- Gives the fixing bolts of a track gearmotor something to hold in, behind a 4 mm steel side plate.
- The gearmotor comes from outside. Its 120 mm round body passes through a 120.4 mm hole in the plate, which centres it.
- Its square flange, 140 × 140 × 11 mm, lies on the plate's outer face.
- Four M10 × 25 bolts at 112 × 112 mm, centred on that hole, come in from outside; nobody can hold a nut inside.
- Loads: 190 N m about the axis, and a track pull of 1,660 N acting 104 mm outside the plate.
- The frame is welded, then painted, and not machined.
- Needed: 1,200 a year.

With no access for nuts, the threads must be fixed inside, and 4 mm of plate is too thin for M10. A 10 mm S235 ring, laser-cut, tapped and welded behind the plate, gives a thread as long as its diameter. The bolt length fits exactly: 11 flange + 4 plate + 10 ring = 25 mm.

The track pull tips the flange with 1,660 × 0.104 = 173 N m. Two bolts, 126 mm from the opposite flange edge, share that at about 690 N each, which is light for M10.

The outline repeats the 140 mm flange, with 14 mm corner radii, so the plate is clamped between equal faces. That leaves 9 mm of steel outside each thread. The bore is 121 mm, wider than the plate's hole, so the plate alone centres the gearmotor and a slightly misplaced ring doesn't catch it.

CAD program (CadQuery, mm):

```python
"""Drive ring."""

import cadquery as cq

DRIVE_PILOT = 120
DRIVE_BOLTS = 112
DRIVE_FLANGE = 140
DRIVE_RING_T = 10

ring = (
    cq.Workplane("XY")
    .rect(DRIVE_FLANGE, DRIVE_FLANGE)
    .extrude(-DRIVE_RING_T)
    .edges("|Z")
    .fillet(14)
    .faces(">Z")
    .workplane(origin=(0, 0, 0))
    .hole(DRIVE_PILOT + 1)
    .faces(">Z")
    .workplane(origin=(0, 0, 0))
    .rarray(DRIVE_BOLTS, DRIVE_BOLTS, 2, 2)
    .hole(10)
)

result = ring
```
